This board closes the ends of the base and trays in a stepped sewing box. One design has to serve eight places in each box, which makes 80,000 a year.

Heights count from its lower edge. It stands between two side boards, 9 mm thick and 60 mm high, whose outer faces are 165 mm apart. Their ends have gaps 9 mm deep at heights 0–10, 20–30 and 40–50 mm, with wood between. A 3 mm plywood floor has its underside at 4 mm, and its edge stops 6 mm inside this board's outer face.

The tray above rests on the top edge, which must be level with the sides. When a tray is swung out and someone leans on it, its two sides press with about 60 N in all on the two outer top corners, where the side boards' own fingers lie at 50–60 mm. The floor brings at most 15 N. Nothing of the floor's seat may show at the corners. Heated rooms, 30 to 70 % humidity.

Eight to a box means that this board should be plain: no holes, the same at both ends, and cut from one planed strip. I make it of pine, 165 x 60 x 9 mm, with the grain along its length. Loads are small; the 60 N comes down through the sides' top fingers onto this board's fingers below them, 30 N at each corner. Over 9 x 9 mm that is 0.4 N/mm², and pine bears about 2 N/mm² across the grain, so it hardly marks.

The sides' gaps fix the corners. Fingers at 0–10, 20–30 and 40–50 mm fill them, and three notches 9 mm deep take the sides' own fingers. The notches are 10.1 mm high, which leaves room for glue. The many long-grain faces make a strong glued corner without hardware.

The floor groove is 3.5 mm wide from height 4 mm, and 3.5 mm deep for a floor that enters by 3 mm. It lies at the height of the lowest finger, so a groove routed right through would show outside. I stop it: the cutter leaves in a 6 mm arc about 2 mm short of each end.

The model, in FreeCAD:

```python
"""End wall."""

import FreeCAD as App
import Part
from FreeCAD import Vector

WIDTH = 165
TIER = 60
WALL = 9
NOTCHES = 3
FINGER = TIER / (2 * NOTCHES)
EASE = 0.5  # eased edges
GLUE = 0.1  # glue line
FLOOR_Z = 4
GROOVE_W, GROOVE_DEPTH = 3.5, 3.5  # the floor groove takes plywood that is 0.4 over size
GROOVE_END_R, GROOVE_STOP = 6, 7.5  # it runs out in an arc inside the end walls' fingers


def notch_heights(is_end):
    return [(2 * k + (1.5 if is_end else 0.5)) * FINGER for k in range(NOTCHES)]


length = WIDTH
is_end = True

wall = Part.makeBox(length, WALL, TIER, Vector(-length / 2, 0, 0))
wall = wall.makeFillet(EASE, [e for e in wall.Edges if e.BoundBox.XLength > 1])

# the glued body's corners are sanded round
body = Part.makeBox(length, 2 * WALL, TIER, Vector(-length / 2, 0, 0))
body = body.makeFillet(EASE, [e for e in body.Edges if e.BoundBox.ZLength > 1])

notches = [
    Part.makeBox(2 * WALL, WALL, FINGER + GLUE, Vector(x - WALL, 0, z - (FINGER + GLUE) / 2))
    for x in (-length / 2, length / 2)
    for z in notch_heights(is_end)
]

x = length / 2 - GROOVE_STOP
y = WALL - GROOVE_DEPTH + GROOVE_END_R
r = GROOVE_END_R
a, b = Vector(-x, y - r, FLOOR_Z), Vector(x, y - r, FLOOR_Z)
c, d = Vector(x, y + r, FLOOR_Z), Vector(-x, y + r, FLOOR_Z)
outline = Part.Wire([
    Part.LineSegment(a, b).toShape(),
    Part.Arc(b, Vector(x + r, y, FLOOR_Z), c).toShape(),
    Part.LineSegment(c, d).toShape(),
    Part.Arc(d, Vector(-x - r, y, FLOOR_Z), a).toShape(),
])
groove = Part.Face(outline).extrude(Vector(0, 0, GROOVE_W))

result = wall.common(body).cut(notches).cut(groove).removeSplitter()
Part.show(result)
```
